This plate closes the cable end of a robot's base and carries its electrical and air inlets. Take the centre of the base's lower edge as datum, y across and z up.

The base offers M4 threads at y ±46.5, z 12 and z 57.5, round a window that spans y ±44.5 and z 15 to 58. Two round sockets go on the plate. Each has a 36 mm square flange with M3 screws on a 29 mm square, and a body 25 mm across behind it. Their cable plugs have coupling rings 34 mm across, turned by hand. An air union with an M12 thread, a 14.5 mm head and a 14 mm nut goes between them.

The only load is the pull of the cables. The room is dry. 200 a year.

Everything here is a hole in a flat sheet, so I laser it from 3 mm 5052 aluminium and tap it. Three millimetres gives an M3 screw six threads, so the sockets need no nuts behind the plate.

The plate is 102 × 54.5 mm, which covers the window and takes the four base screws in 4.5 mm holes. The socket holes are 26 mm, at y ±27.5 and z 33.5. That leaves 21 mm between the coupling rings for fingers, and both bodies stay inside the window.

The air hole is 13 mm, centred at z 49.5. There the union's head passes between the two flanges with about 2 mm on each side, and its nut still fits under the window's top edge. Tumbling takes the burrs off the edges.

The part in CadQuery (millimetres):

```python
"""Connector plate, drawn flat from the brief's datum: x here is the brief's y, y is its z, and z points out of the base."""

import cadquery as cq

CLEAR = {3: 3.4, 4: 4.5, 5: 5.5, 6: 6.6, 8: 9}


def grid(xs, ys):
    return [(x, y) for x in xs for y in ys]


def both(v, about=0):
    return about - v, about + v


PANEL_T = 3
PANEL_HALF = 51
PANEL_LOW = 7.5
PANEL_TOP = 62
PANEL_SCREWS = grid(both(46.5), (12, 57.5))
SOCKETS = grid(both(27.5), (33.5,))
SOCKET_PITCH = 29
SOCKET_SCREWS = [p for y, z in SOCKETS for p in grid(both(SOCKET_PITCH / 2, y), both(SOCKET_PITCH / 2, z))]
AIR_INLET, AIR_INLET_D = (0, 49.5), 13


panel_blank = (
    cq.Workplane("XY")
    .moveTo(0, (PANEL_LOW + PANEL_TOP) / 2)
    .rect(2 * PANEL_HALF, PANEL_TOP - PANEL_LOW)
    .extrude(PANEL_T)
    .edges("|Z")
    .fillet(4)
)

plate = (
    panel_blank.faces(">Z")
    .workplane(origin=(0, 0, PANEL_T))
    .pushPoints(SOCKETS)
    .hole(2 * 13)
    .pushPoints([AIR_INLET])
    .hole(AIR_INLET_D)
    .pushPoints(PANEL_SCREWS)
    .hole(CLEAR[4])
    # socket screws, tap through
    .pushPoints(SOCKET_SCREWS)
    .hole(3)
)

result = plate
```
